Two fans draw room air through a finned coil in an air dryer. Design the casing that carries them and closes the space behind the coil. In mm from the middle of its rear face: x right as seen from the dryer's front, y forward, z up.
- Coil end plates: x ±155 to ±174, y 1 to 131.2, z ±232.5. Screws at x ±166: rear z 0, ±205; top y 111.
- Coil fins: y 44.5 to 109.5, z ±212.5. Foam strips, glued to roof and floor, fill the gaps above and below.
- Fans: axes z ±117, sweep 198 across, 650 m³/h and about 1.7 kg each. Guards: four M5 screws at radius 124, 45° to the axes, driven from behind once the coil is in.
- Partition between the fans: screws x ±128, z −2.
- Legs below: M5, x ±166, y 16, 46.
- Junction box on top: x 65, 125, y 30.
- Pipe clips and stay: x −166, z 122, 146; x 166, z −171, −66; x ±55, z −226.75.
- M4 earth studs: top x −62, y 28; rear x 72, 104, z 0.
- Front panel: y 131.2.
- 1200 a year.

The coil's end plates already close the sides, so the shroud needs only a back, a roof and a floor. One sheet of 1 mm galvanised steel gives all three with two folds; it is laser cut and bent on the brake.

The back is 348 × 467.5 mm. Inside the folds that leaves 465.5 mm, 0.5 mm more than the height of the end plates. In 465 mm they would not go in freely: nothing would be left for errors in folding. The play lies under the roof, whose two screws draw it down onto the plates. The brief's heights count from the middle of the end plates, 0.25 mm below the back's own. The plates' square rear corners would still run into the 1 mm radius inside the folds, by 0.4 mm at the floor and 0.1 mm at the roof. Their designer is therefore asked to cut their top and bottom flanges 1.5 mm shorter at the rear. Roof and floor are 130.2 mm deep and stop 1 mm short of the front panel. With the foam strips in the 20.5 mm above and the 20 mm below the fins, the fans then draw through the fins, not round them.

Each fan turns in a 206 mm hole, 4 mm clear of its blades. A wider gap would let air slip back past the tips. Between the holes 28 mm of sheet remain, where the partition meets the back.

With the coil in place no hand reaches the inner side. The guards' eight holes are therefore 6.4 mm, for M5 clinch nuts pressed in beforehand. Box and small pipe clips get 3.2 mm pilots for tapping screws.

CAD program (CadQuery, mm):

```python
"""Fan shroud. Its origin is on the rear face, level with the coil's middle, with x right as seen from the front and z up; forward is -y here."""

import math
import cadquery as cq

DEPTH = 432
SKIN = 0.8  # sheet of panels and lid
CASING_SHEET = 1  # sheet of the coil's casing and legs
BACK_Y = DEPTH / 2
INNER_Y = BACK_Y - SKIN
COIL_Z = 546  # middle of the front grille and of the coil behind it
M4_HOLE = 4.5
M5_HOLE = 5.5
CLINCH_HOLE = 6.4
TAPPING_PILOT = 3.2
TUBE_PITCH = 25
CONDENSER_TUBES = 8
COOLER_TUBES = 9
PACK_Z = COIL_Z - (CONDENSER_TUBES + COOLER_TUBES) * TUBE_PITCH / 2
FIN_PITCH = 2.5
FIN_COUNT = 31
FIN_STACKS = 4
STACK_LENGTH = FIN_COUNT * FIN_PITCH
PLATE_X, PLATE_FLANGE = FIN_STACKS * STACK_LENGTH / 2, 19
AIR_SEAL = 20
CASING_HEIGHT = 2 * (COIL_Z - PACK_Z + AIR_SEAL)
SHROUD_Y = -84
CASING_DEPTH = INNER_Y + SHROUD_Y - CASING_SHEET
ROOF_PLAY = 0.5  # between end plates and roof, for errors in folding
SHROUD_TOP = COIL_Z + CASING_HEIGHT / 2 + CASING_SHEET + ROOF_PLAY
SHROUD_SCREW_X, SHROUD_SCREW_Y, SHROUD_SCREW_PITCH = 166, -195, 205
PARTITION_Z = PACK_Z + CONDENSER_TUBES * TUBE_PITCH
PARTITION_SCREW_X = 128
STAY_Z = 680
STAY_SCREW_PITCH = 24
FAN_PITCH = 234
FAN_Z = (COIL_Z + FAN_PITCH / 2, COIL_Z - FAN_PITCH / 2)
FAN_ORIFICE = 206
GUARD_FOOT_R = 124
HEAD_SCREW_Y = (-100, -130)
CLIP_REACH = 12
DISCHARGE_CLIP_Z = (375, 480)
CAPILLARY_D = 2.5
CAPILLARY_Z = (105, 150, 306, 390)
CAPILLARY_CLIP_X = 55
BOX_AT = (95, -129)
BOX_FIXINGS = [(30, 15), (-30, 15)]
EARTH_STUD_D = 4
SHROUD_EARTH = (-62, -112)
LOAD_EARTH_X = (72, 104)  # between the fans, for the fans and for the drains
SIDES = (1, -1)


def polar(r, degrees):
    return r * math.cos(math.radians(degrees)), r * math.sin(math.radians(degrees))


def clip_reach(d):
    """From the axis of a tube to the screw of its clip."""
    return d / 2 + CLIP_REACH


GUARD_FEET = [polar(GUARD_FOOT_R, 45 + 90 * k) for k in range(4)]
STAY_FIXINGS = [(-SHROUD_SCREW_X, STAY_Z + s * STAY_SCREW_PITCH / 2) for s in SIDES]
HEAD_FIXINGS = [(s * SHROUD_SCREW_X, y) for s in SIDES for y in HEAD_SCREW_Y]
PARTITION_FIXINGS = [(s * PARTITION_SCREW_X, PARTITION_Z + (PLATE_FLANGE + 2 * CASING_SHEET) / 2) for s in SIDES]

top = SHROUD_TOP - COIL_Z
foot = ROOF_PLAY - top  # the floor has no play: the end plates stand on it
high, middle = top - foot, (top + foot) / 2
wide = 2 * (PLATE_X + PLATE_FLANGE)

# A sheet with a flange at the top and at the bottom, bent one thickness inside
inside = (
    cq.Workplane("XZ", origin=(0, 0, middle))
    .workplane(offset=CASING_SHEET)
    .box(wide, high - 2 * CASING_SHEET, CASING_DEPTH, centered=(True, True, False))
    .edges("|X and >Y")
    .fillet(CASING_SHEET)
)
shroud = (
    cq.Workplane("XZ", origin=(0, 0, middle))
    .box(wide, high, CASING_DEPTH, centered=(True, True, False))
    .edges("|X and >Y")
    .fillet(2 * CASING_SHEET)
    .cut(inside)
)

# Holes in the sheet
shroud = (
    shroud.copyWorkplane(cq.Workplane("XZ"))
    .pushPoints([(0, z - COIL_Z) for z in FAN_Z])
    .circle(FAN_ORIFICE / 2)
    .cutBlind(CASING_SHEET)
    .pushPoints([(u, z - COIL_Z + v) for z in FAN_Z for u, v in GUARD_FEET])
    .circle(CLINCH_HOLE / 2)
    .cutBlind(CASING_SHEET)
    .pushPoints([(s * SHROUD_SCREW_X, k * SHROUD_SCREW_PITCH) for s in SIDES for k in (-1, 0, 1)])
    .circle(M4_HOLE / 2)
    .cutBlind(CASING_SHEET)
    .pushPoints([(x, 0) for x in LOAD_EARTH_X])
    .circle(EARTH_STUD_D / 2)
    .cutBlind(CASING_SHEET)
    .pushPoints([(x, z - COIL_Z) for x, z in PARTITION_FIXINGS + STAY_FIXINGS + [(SHROUD_SCREW_X, z) for z in DISCHARGE_CLIP_Z]])
    .circle(M4_HOLE / 2)
    .cutBlind(CASING_SHEET)
    .pushPoints([(s * CAPILLARY_CLIP_X, CAPILLARY_Z[2] + clip_reach(CAPILLARY_D) - COIL_Z) for s in SIDES])
    .circle(TAPPING_PILOT / 2)
    .cutBlind(CASING_SHEET)
)

# Holes in the top flange
shroud = (
    shroud.copyWorkplane(cq.Workplane("XY", origin=(0, 0, top)))
    .pushPoints([(s * SHROUD_SCREW_X, SHROUD_SCREW_Y - SHROUD_Y) for s in SIDES])
    .circle(M4_HOLE / 2)
    .cutBlind(-CASING_SHEET)
    .pushPoints([(BOX_AT[0] + x, BOX_AT[1] + y - SHROUD_Y) for x, y in BOX_FIXINGS])
    .circle(TAPPING_PILOT / 2)
    .cutBlind(-CASING_SHEET)
    .pushPoints([(SHROUD_EARTH[0], SHROUD_EARTH[1] - SHROUD_Y)])
    .circle(EARTH_STUD_D / 2)
    .cutBlind(-CASING_SHEET)
)

# Holes in the bottom flange
result = (
    shroud.copyWorkplane(cq.Workplane("XY", origin=(0, 0, foot)))
    .pushPoints([(x, y - SHROUD_Y) for x, y in HEAD_FIXINGS])
    .circle(M5_HOLE / 2)
    .cutBlind(CASING_SHEET)
)
```
